Each output pole of a 12 V supply carries 100 A continuously along its circuit board. The copper in the board is too thin for that, so a conductor has to bridge 19 mm underneath.
- Board: 1.6 mm thick. Datum: its underside.
- Connections: two pairs of plated holes, 4.6 mm across, 6.6 mm apart in a pair; the pairs are 19 mm apart. The joints are made and inspected from above.
- Above: two trimmed capacitor leads of the same pole reach 1.3 mm under the datum, between the pairs of holes.
- Below: an insulated floor, 5.75 mm under the datum.
- Beside it, the other pole's conductor lies parallel, 13.2 mm from centre to centre.
- Loss at 100 A: no more than 0.5 W.
- Two per supply: 600,000 a year.

The loss limit and the low space point to a wide, flat piece of copper. It is stamped and bent in a progressive die, then tinned for soldering.

The bar is 11.6 x 2.5 mm, which is 29 mm² or 3.4 A/mm². With its pins it has about 23 µΩ when warm, so it loses 0.23 W. The width leaves 1.6 mm to the other pole.

Both ends turn up with an inside radius of 2 mm. Each carries two pins, 3.2 x 2.5 mm, with a diagonal of 4.1 mm in the 4.6 mm holes. The shoulders between and beside the pins stop against the board and set the height: 2.4 mm of air above the bar, of which 1.1 mm is left under the capacitor leads, and 0.85 mm below it. The pins stand 0.8 mm above the board, where the solder can be seen. They run at 6.3 A/mm², but only over 2.4 mm of length.

The part in FreeCAD (millimetres):

```python
"""Bus bar. Copper bridge under the board, with two pins through it at each end.

z = 0 lies 7 mm below the underside of the board.
"""

import FreeCAD as App
import Part
from FreeCAD import Vector

BOARD_T = 1.6
BOARD_Z = 7
BOARD_TOP = BOARD_Z + BOARD_T
BAR_T = 2.5
BAR_W = 11.6
BAR_Z = 2.1
BAR_PIN = 3.2
BAR_PITCH = 6.6
BAR_SPAN = 19

BEND_R = 0.8 * BAR_T  # inside radius


def cross_edges(shape, z):
    """Edges across the width of the bar at height z."""
    return [
        e for e in shape.Edges
        if abs(e.Length - BAR_W) < 1e-6
        and all(abs(v.Z - z) < 1e-6 for v in e.Vertexes)
    ]


# Folded strip, up to the underside of the board
profile = [
    (-BAR_T / 2, BOARD_Z),
    (-BAR_T / 2, BAR_Z),
    (BAR_SPAN + BAR_T / 2, BAR_Z),
    (BAR_SPAN + BAR_T / 2, BOARD_Z),
    (BAR_SPAN - BAR_T / 2, BOARD_Z),
    (BAR_SPAN - BAR_T / 2, BAR_Z + BAR_T),
    (BAR_T / 2, BAR_Z + BAR_T),
    (BAR_T / 2, BOARD_Z),
]
points = [Vector(-BAR_W / 2, y, z) for y, z in profile]
bar = Part.Face(Part.makePolygon(points + points[:1])).extrude(Vector(BAR_W, 0, 0))
bar = bar.makeFillet(BEND_R, cross_edges(bar, BAR_Z + BAR_T))
bar = bar.makeFillet(BEND_R + BAR_T, cross_edges(bar, BAR_Z))

# Pins through the board
pins = [
    Part.makeBox(
        BAR_PIN, BAR_T, BOARD_TOP + 0.8 - BOARD_Z,
        Vector(x - BAR_PIN / 2, y - BAR_T / 2, BOARD_Z),
    )
    for x in (-BAR_PITCH / 2, BAR_PITCH / 2)
    for y in (0, BAR_SPAN)
]

result = bar.multiFuse(pins).removeSplitter()
Part.show(result)
```
